- The job: an upright behind a microscope's stage that holds the lamp head and guides the condenser. 250 a year.
- Datum: middle of the front face's lower edge, on a flat mounting bar 76 deep.
- Foot: four M6 threads, 18 below the bar's top, at x = ±48, 16 and 61 behind the front.
- Lamp head: 2.7 kg, centred 160 in front, on a plate at height 217, with M6 screws at x = ±18, 12 behind the front.
- Condenser rail: 12 wide, 90 long, centred at x = −8, height 167; four M3 screws at 25 pitch. It must be held straight.
- Toothed rack: 8 wide at x = 13, its back 7 in front of the face; M3 screws at heights 128 and 198.
- Stops: M4 screws at x = −28, heights 112.5 and 209.5.
- The condenser adds 2.6 N m.
- Manipulators stand 116 to either side.

Rail, rack and lamp must stay in line with one another, so I cut all their seats in one block of 6061. A fabricated post would need the same milling after welding.

Lamp and condenser bend it forward with about 7 N m. The column is 68 x 76 with a 52 x 50 pocket in its back, which leaves a second moment of about 1.06 million mm⁴. It tilts by 7,000 x 177 / (70,000 x 1.06 million) = 0.02 mrad. The pocket takes out 1.2 kg, and the solid 26 mm in front holds all the threads.

The foot widens to 132, so the M6 screws stand outside the column, with their heads on a shoulder 40 mm up. The heads, 10 across, stand 0.5 clear of the corner's radius.

A 1 mm edge lies along the rail and keeps it straight. A rib, 7 mm proud, carries the rack.

The part in build123d (millimetres):

```python
"""Pillar. A rib on its face carries the rack; the rail lies against a low edge beside it.

x = y = 0 is the microscope's optical axis and z = 0 the bench, with y to the back and z up: the brief's datum lies at (0, 210, 308).
"""

from build123d import *

def span(size, middle=0):
    return middle - size / 2, middle + size / 2


ADD = Mode.ADD
CUT = Mode.SUBTRACT
UP = (0, 0, 1)
DOWN = (0, 0, -1)
BACK = (0, 1, 0)
PITCH = {2: 0.4, 2.5: 0.45, 3: 0.5, 4: 0.7, 5: 0.8, 6: 1, 8: 1.25, 14: 2}  # ISO metric coarse
CLEAR = {2: 2.4, 2.5: 2.9, 3: 3.4, 4: 4.5, 5: 5.5, 6: 6.6}  # ISO 273 medium
CAP_HEAD = {2: (3.8, 1.5), 2.5: (4.5, 2), 3: (5.5, 2.5), 4: (7, 3), 5: (8.5, 4), 6: (10, 5)}  # ISO 4762: head, key
ADAPTER_Y = (210, 286)
ADAPTER_Z = (290, 308)
PILLAR_SCREWS = [(x, y) for x in (-48, 48) for y in (226, 271)]
RACK_S = 8
RACK_SCREWS = (436, 506)
RACK_X = 13
RACK_RIB = 7
PILLAR_HALF, PILLAR_FOOT, PILLAR_SHOULDER, PILLAR_TOP = 34, 66, 348, 525
CARRIER_RANGE = (-8, 30)
CARRIER_STOP_X = -28
WAY_X = -8
WAY_Z = 475
WAY_L = 90
WAY_W = 12
WAY_HOLES = (-37.5, -12.5, 12.5, 37.5)
WAY_EDGE = 1
LAMP_PLATE_SCREWS = [(-18, 222), (18, 222)]
CONDENSER_Z = (420, 432)
CARRIER_TOP = 484
RACK_Y = ADAPTER_Y[0] - RACK_RIB


def facing(at, way, across=None):
    """A place whose z points along way."""
    return Location(Plane(at, x_dir=across, z_dir=way))


def outline(points):
    """A face through corners (x, y); (x, y, r) is a rounded corner."""
    face = Face(Wire.make_polygon([p[:2] for p in points]))
    for x, y, r in (p for p in points if len(p) > 2 and p[2]):
        face = face.fillet_2d(r, [face.vertices().sort_by_distance((x, y, 0))[0]])
    return face if face.normal_at().Z > 0 else -face


def rounded(xs, ys, r=0):
    return outline([(xs[0], ys[0], r), (xs[1], ys[0], r), (xs[1], ys[1], r), (xs[0], ys[1], r)])


def prism(face, ends, plane=Plane.XY):
    """The face, laid on the plane and drawn out between two heights over it."""
    return Solid.extrude(plane.offset(ends[0]) * face, plane.z_dir * (ends[1] - ends[0]))


def block(xs, ys, zs, r=0, mode=ADD):
    add(prism(rounded(xs, ys, r), zs), mode=mode)


def spun(profile):
    """A solid of revolution about z through (r, z); (r, z, radius) rounds that corner."""
    return Solid.revolve(Plane.XZ * outline(profile), 360, Axis.Z)


def sink(profile, spots, way):
    """Cuts a turned tool's shape at each spot; the profile's z counts along way."""
    tool = spun(profile)
    add([facing(spot, way) * tool for spot in spots], mode=CUT)


def bore(spots, way, d, depth, point=False):
    sink([(0, 0), (d / 2, 0), (d / 2, depth), (0, depth + 0.18 * d * point)], spots, way)


def tapped(spots, way, d, depth, pitch=None):
    """Blind threads: the tap drill goes three pitches further."""
    pitch = pitch or PITCH[d]
    core, end = (d - pitch) / 2, depth + 3 * pitch
    sink([(0, 0), (d / 2, 0), (d / 2, depth), (core, depth), (core, end), (0, end + 0.36 * core)], spots, way)


def carrier_stops():
    """The carrier meets the heads of these two screws."""
    head = CAP_HEAD[4][0] / 2
    return [(CARRIER_STOP_X, ADAPTER_Y[0], z) for z in (CONDENSER_Z[1] + CARRIER_RANGE[0] - head, CARRIER_TOP + CARRIER_RANGE[1] + head)]


half = [(PILLAR_FOOT, ADAPTER_Z[1]), (PILLAR_FOOT - 9, PILLAR_SHOULDER), (PILLAR_HALF, PILLAR_SHOULDER, 8.5), (PILLAR_HALF, PILLAR_TOP)]
front, back = ADAPTER_Y
with BuildPart() as pillar:
    add(prism(outline(half + [(-x, *rest) for x, *rest in reversed(half)]), (-back, -front), Plane.XZ))
    block(span(RACK_S, RACK_X), (RACK_Y, front), span(WAY_L + 6, WAY_Z))
    block((WAY_X + WAY_W / 2, RACK_X), (front - WAY_EDGE, front), span(WAY_L + 6, WAY_Z))
    add(prism(rounded(span(52), (PILLAR_SHOULDER, PILLAR_TOP - 12), 8.5), (-back, 50 - back), Plane.XZ), mode=CUT)
    bore([(*spot, ADAPTER_Z[1]) for spot in PILLAR_SCREWS], UP, CLEAR[6], PILLAR_SHOULDER - ADAPTER_Z[1])
    bore([(*spot, PILLAR_SHOULDER) for spot in PILLAR_SCREWS], UP, 11, 10)
    tapped([(*spot, PILLAR_TOP) for spot in LAMP_PLATE_SCREWS], DOWN, 6, 14)
    tapped([(RACK_X, RACK_Y, z) for z in RACK_SCREWS], BACK, 3, 10)
    tapped([(WAY_X, front, WAY_Z + z) for z in WAY_HOLES], BACK, 3, 8)
    tapped(carrier_stops(), BACK, 4, 10)

result = pillar.part
```
